The base of a rental robot has a round shell around its electronics. This part is the rear half. It must come off to the rear by itself, as mechanics open it often. Heights are from its lower edge; bearings run anticlockwise from the right, so the rear is 270 degrees.

- Outer radius 260 mm, flush with the panels below and in front. Decks inside reach a radius of 252 mm. The lowest, a steel shelf 43 to 46 mm high, ends at 249 mm.
- A flat rim is cemented on top, its underside at 126.7 mm.
- Bracket faces with M4 threads stand at a radius of 256.8 mm: at 212 and 328 degrees, 21 and 103 mm high; at 247 and 293 degrees, 91 mm; at 270 degrees, 107 mm.
- Two distance sensors, 34 mm across, look out at 0 and 180 degrees, 105 mm high. They stay on the robot.
- People push it with up to 50 N and wipe it with disinfectant.
- 300 a year.

The two sensors sit exactly where front and rear halves meet, and they stay behind when the shell comes off. So the seam runs through them: each end of this half has half of a 35 mm hole, and the drum draws straight back past the sensors with 0.5 mm of air round them.

It is 3 mm ABS, bent hot over a form, then routed to size and drilled in a jig. A single curvature needs nothing more, and a damaged one is cheap to replace. A laser would melt the edges and draw toxic fumes from ABS. Holes cut before the heating would shift as the sheet shrinks: 1% is 2.6 mm at the outer screws, whose holes have 0.25 mm to spare all round. The inside radius of 257 mm clears the decks by 5 mm.

Seven 4.5 mm holes match the brackets, and seven screws from outside free the panel. The widest stretch between neighbouring bearings is 35 degrees, about 159 mm. Each free end runs 145 mm past its last screws and, left plain, is the softest place under a push. As a plain cantilever the wall would give 50 x 145³ / (3 x 2200 x 285) = 81 mm under 50 N. The rim steadies the top edge, but lower down a plain end sinks about 8 mm, until it meets the shelf, and stands open behind the 3 mm wall in front. So each end has an upright ABS rib cemented inside, 15 mm wide, 7.5 mm deep and 80 mm high from the lower edge. It rests on the shelf after 0.5 mm, stays below the sensor and still draws off to the rear.

Each end stops 0.1 degree short, about 0.45 mm, so that two halves never jam at the seam.

The model, in FreeCAD:

```python
"""Rear drum."""

import math

import FreeCAD as App
import Part
from FreeCAD import Vector


def sin(degrees):
    return math.sin(math.radians(degrees))


def cos(degrees):
    return math.cos(math.radians(degrees))


def polar(r, degrees):
    return (r * cos(degrees), r * sin(degrees))


CLEAR = {3: 3.4, 4: 4.5, 5: 5.5, 6: 6.6}  # ISO 273 medium
BASE_R, WALL = 260, 3
DRUM_Z = 115
DRUM_TOP = 248
SEAM = 0.1  # degrees left open at each end of a drum half
SONAR_Z = 220
SONAR_D = 34
STAY_ANGLES, STAY_SCREW_ZS = (32, 148, 212, 328), (136, 218)
REAR_ANGLES, REAR = (247, 293), 270
BASE_COVER_T = 2
BASE_COVER_Z = DRUM_TOP - BASE_COVER_T
DRUM_RIM_T = 4
DRUM_RIM_PLAY = 0.3
DRUM_RIM_Z = BASE_COVER_Z - DRUM_RIM_PLAY - DRUM_RIM_T
PLATE_Z = 53
PLATE_T = 5
PLATE_TOP = PLATE_Z + PLATE_T
LOWER_POST_H = 180
MID_Z = PLATE_TOP + LOWER_POST_H
BRACKET_RISE, SHORT_RISE = 32, 16
SHELF_R = 249  # the shelf's edge backs the free ends
RIB_W, RIB_H, RIB_PLAY = 15, 80, 0.5
RIB_ARC = math.degrees(RIB_W / (BASE_R - WALL))

SONAR_HOLE = SONAR_D + 1
STAY_HOLES = [(angle, z, CLEAR[4]) for angle in STAY_ANGLES for z in STAY_SCREW_ZS]
REAR_HOLES = [(angle, MID_Z - BRACKET_RISE, CLEAR[4]) for angle in REAR_ANGLES] + [(REAR, MID_Z - SHORT_RISE, CLEAR[4])]
REAR_DRUM_HOLES = STAY_HOLES[4:] + REAR_HOLES + [(angle, SONAR_Z, SONAR_HOLE) for angle in (180, 360)]


def hoop(r0, r1, height, start, arc):
    """A piece of a ring on z = 0, from the angle start over arc degrees."""
    outer = Part.makeCylinder(r1, height, Vector(0, 0, 0), Vector(0, 0, 1), arc)
    ring = outer.cut(Part.makeCylinder(r0, height))
    return ring.rotated(Vector(0, 0, 0), Vector(0, 0, 1), start)


def pierce(shape, openings, foot):
    drills = []
    for angle, z, d in openings:
        start = Vector(*polar(BASE_R - 2 * WALL, angle), z - foot)
        drills.append(Part.makeCylinder(d / 2, 4 * WALL, start, Vector(*polar(1, angle), 0)))
    return shape.cut(drills)


drum = hoop(BASE_R - WALL, BASE_R, DRUM_RIM_Z - DRUM_Z, 180 + SEAM, 180 - 2 * SEAM)
drum = pierce(drum, REAR_DRUM_HOLES, DRUM_Z)
for start in (180 + SEAM, 360 - SEAM - RIB_ARC):  # cemented ribs, drawn into the wall to make one solid
    drum = drum.fuse(hoop(SHELF_R + RIB_PLAY, BASE_R - WALL / 2, RIB_H, start, RIB_ARC))

result = drum.removeSplitter()
Part.show(result)
```
